This bulkhead carries a small petrol engine and shuts its hot bay off from the wing. 40 a year. Dimensions are from the propeller axis, x sideways and z up.

- Nacelle, outside: 178 mm to each side, 140 up, 124 down, corners 8 % fuller than an ellipse. Its skin is 1.2 mm.
- Engine feet at x ±45, z ±50, on pairs of 20 mm rubber bushes. Their 12 mm necks reach 1.5 mm in from each face.
- M3 screws: ignition unit x ±20, z 84; starter unit x ±20, z 14.
- Throttle bracket: 2.9 mm screws at x -6 and -17, z -59.
- To pass, in grommets for a 3 mm wall: a 12 mm cable, a 6 mm hose and a 3 mm lead together; two 3 mm leads; one 6 mm ignition lead on each side.
- Two upright plywood ribs, 3 mm thick, 24 deep and 226 long, are glued to the rear face at x ±57, with their middles at z 8.

The engine pulls with up to 300 N and bends the wall with 35 N m, about 250 N at a foot.

A flat plate is enough, cut by laser from phenolic laminate. Phenolic does not melt when it gets hot, while a thermoplastic sheet would. How long it holds back a fire is still to be tested, with its ways filled.

The bush necks and the grommets both call for a 3 mm wall. At a foot, 250 N shears the plate round a 20 mm bush: 250 / (π × 20 × 3) = 1.3 MPa. Bending is the weaker side of a thin plate, so the flat rear face takes the two ribs beside the feet. They clear the bushes by 57 - 1.5 - 45 - 10 = 0.5 mm.

The outline follows the nacelle's inside with a 0.12 mm gap for glue. The feet get 12.1 mm holes and the small units 3.4 mm ones. A 26 mm way at x 80 takes the cable, hose and lead together. Three 14 mm ways take the rest, with the ignition leads out at x ±120, on the way to their cylinders.

The grommets alone do not shut the bay off. The one in the 26 mm way has a 21 mm bore, which leaves π / 4 × (21² - 12² - 6² - 3²) = 198 mm² open round its three lines. So all four ways are filled with fire-resistant sealant once the lines are in, before the engine runs. On the engine's side it covers each grommet and laps 5 mm onto the plate, because the grommet's rubber can burn away and let a bare plug fall out. The sealant is a kind that cures to rubber, since the engine shakes the lines.

The model, in FreeCAD, is the plate alone; the two ribs are pieces of their own, and the sealant goes in with the lines:

```python
"""Front firewall, drawn flat: x runs toward the left wing tip, y up from the propeller axis, and z forward from the middle of the plate."""

import math
import FreeCAD as App
import Part
from FreeCAD import Vector

SKIN = 1.2
BOND = 0.12  # glue line
NACELLE_ROWS = tuple((y, 178, z, 140, 8) for y, z in ((-435, -122), (-145, -138), (145, -154), (435, -170)))
FIREWALL_Y = -406
FIREWALL = 3
ENGINE_FEET = [(x, z) for x in (-45, 45) for z in (-50, 50)]
ISOLATOR_NECK = 12
THROTTLE_AT = (-12, -500, -56)
IGNITION_AT, BRACKET_SCREWS = (0, 84), ((-6, -3), (5, -3))
FIREWALL_WAYS = (80, -20, 26), (-80, -20, 14), (-120, 45, 14), (120, 45, 14)  # filled with fire-resistant sealant once the lines are in
STARTER_AT = (0, 14)
UNIT_SCREW = 20
AROUND = 40


def sin(degrees):
    return math.sin(math.radians(degrees))


def cos(degrees):
    return math.cos(math.radians(degrees))


def mix(a, b, t):
    return tuple(p + (q - p) * t for p, q in zip(a, b))


def row(u):
    rows = NACELLE_ROWS
    while len(rows) > 1:
        rows = [mix(a, b, u) for a, b in zip(rows, rows[1:])]
    return rows[0]


def find(y):
    low, high = 0.0, 1.0
    for _ in range(36):
        u = (low + high) / 2
        low, high = (u, high) if row(u)[0] < y else (low, u)
    return u


def skin(u, angle):
    """angle: from the top toward +x."""
    y, half, bottom, top, bulge = row(u)
    corner = sin(2 * angle) ** 2
    reach = 1 + bulge / 100 * corner * (0.55 + 0.45 * corner)
    x, rise = half * reach * sin(angle), reach * cos(angle)
    z = (top - bottom) / 2 * rise + (top + bottom) / 2 * rise ** 2
    return Vector(x, y, z)


def normal(u, angle):
    out = (skin(u, angle + 0.1) - skin(u, angle - 0.1)).cross(skin(u + 1e-4, angle) - skin(u - 1e-4, angle))
    out.normalize()
    return out


def point(u, angle, inset):
    out = normal(u, angle)
    return skin(u, angle) - Vector(out.x, 0, out.z) * (inset / max(1 - out.y ** 2, 0.08))


def ring(points):
    """A smooth closed curve through the points."""
    lap = 8  # points repeated past each end, so there is no kink where it closes
    run = points[-lap:] + points + points[:lap + 1]
    curve = Part.BSplineCurve()
    curve.interpolate(Points=run, Parameters=[float(i) for i in range(len(run))])
    curve.segment(float(lap), float(lap + len(points)))
    return Part.Wire([curve.toShape()])


def outline(y, thick, inset):
    """The largest flat piece athwart the nacelle at y that stays inside the skin."""
    faces = [find(y + thick / 2), find(y - thick / 2)]
    points = []
    for k in range(AROUND):
        angle = 270 + 360 * k / AROUND
        both = []
        for u in faces:
            spot = point(u, angle, inset)
            both.append(Vector(spot.x, spot.z, -thick / 2))
        out = normal(faces[-1], angle)
        out = Vector(out.x, out.z, 0)
        points.append(min(both, key=out.dot))
    return Part.Face(ring(points))


holes = [(x, z, ISOLATOR_NECK + 0.1) for x, z in ENGINE_FEET]
# The throttle bracket's x runs toward -x
holes += [(THROTTLE_AT[0] - x, THROTTLE_AT[2] + z, 3.4) for x, z in BRACKET_SCREWS]
holes += [(x + dx, z, 3.4) for x, z in (IGNITION_AT, STARTER_AT) for dx in (-UNIT_SCREW, UNIT_SCREW)] + list(FIREWALL_WAYS)

plate = outline(FIREWALL_Y, FIREWALL, SKIN + BOND).extrude(Vector(0, 0, FIREWALL))
result = plate.cut([Part.makeCylinder(d / 2, FIREWALL, Vector(x, y, -FIREWALL / 2)) for x, y, d in holes])
Part.show(result)
```
